This part closes the top of a drone's hub and is the seat of its battery. Datum: the middle of its underside; x across, y aft.
- Hub and battery are both 150 × 200 mm in plan. The hub's wall, 2.5 mm thick, seals against the underside all round.
- Hub posts with M3 threads at (±60, ±78).
- Latch anchors with M3 threads at (±67.5, ±50). Each latch pulls its anchor up toward the battery with 76 N.
- A power board hangs below on M3 spacers at (±31, 9) and (±31, 91).
- The board's plug, 48 × 12 mm, comes up through the part at (0, 86).
- Two battery guide pins, 5 mm across with an M3 thread in the foot, stand on top at (46, 92.8) and (−64.5, 92.8).
- The top must be flush for a 6.4 kg battery.
- IP54; low mass matters. 100 a year.

The battery sits flat on this plate, so every screw from above is countersunk. An M3 countersink is 1.7 mm deep; a 3 mm plate leaves 1.3 mm under it. The guide pins' screws are countersunk from below.

Solid, the plate would weigh 243 g. Seven pockets milled into the underside leave a 1.2 mm skin and take out about 83 g. Between them run ribs of the full 3 mm, and all screws stand on these or on the rim. The rim stays whole so that the seal has a continuous flat land.

The latch pull goes straight from the anchors into the rim and back through the battery, so it doesn't bend the middle of the plate. The plug's opening has 0.2 mm of room a side, which sealant fills. I use 6061-T6, milled and tumbled, and leave it bare.

The model, in CadQuery:

```python
"""Deck plate."""

import cadquery as cq

HUB_HALF = 75
HUB_END = 100
HUB_CORNER = 6
DECK_T = 3
DECK_SKIN = 1.2
HUB_POST = (60, 78)  # spacers between belly and deck
POWER_BOARD_Y = 50
POWER_BOARD_HOLES = (31, 41)
SOCKET_Y, SOCKET = 86, (48, 12)  # battery connector
GUIDES = {(46, 92.8): 0, (-64.5, 92.8): 0.6}  # place, and the pin's float along x in the battery, which this plate doesn't use
LATCH_Y = 50
ANCHOR_SCREW = 67.5
CLEAR = {2: 2.4, 2.2: 2.5, 2.5: 2.9, 2.9: 3.3, 3: 3.4, 4: 4.5, 5: 5.5, 6: 6.6, 6.35: 6.8}
BOTH = (-1, 1)


def corners(x, y):
    return [(i * x, j * y) for i in BOTH for j in BOTH]


def plate(size, radius, z, at=(0, 0)):
    """A rounded rectangle between two heights."""
    return (
        cq.Workplane("XY")
        .box(size[0], size[1], z[1] - z[0], centered=(True, True, False))
        .edges("|Z")
        .fillet(radius)
        .translate((at[0], at[1], z[0]))
    )


def sunk(places, d):
    """A clearance hole for an ISO 10642 head."""
    return places.cskHole(CLEAR[d], 2 * 1.12 * d, 90)


def power_board_screws():
    return [(x, POWER_BOARD_Y + y) for x, y in corners(*POWER_BOARD_HOLES)]


def deck_screws():
    return corners(*HUB_POST) + corners(ANCHOR_SCREW, LATCH_Y)


deck = plate((2 * HUB_HALF, 2 * HUB_END), HUB_CORNER, (0, DECK_T))
for size, at in [*[((27, 69), at) for at in corners(48.5, 36.5)], ((54, 74), (0, 39)), ((54, 69), (0, -36.5)), ((106, 20), (0, -85))]:  # pockets in its underside
    deck = deck.cut(plate(size, 5.2, (0, DECK_T - DECK_SKIN), at))
deck = deck.cut(plate((SOCKET[0] + 0.4, SOCKET[1] + 0.4), 2.2, (0, DECK_T), (0, SOCKET_Y)))

deck = sunk(deck.faces(">Z").workplane(origin=(0, 0, DECK_T)).pushPoints(deck_screws() + power_board_screws()), 3)
# seen from below, y runs the other way
deck = sunk(deck.faces("<Z").workplane(origin=(0, 0, 0)).pushPoints([(x, -y) for x, y in GUIDES]), 3)

result = deck
```
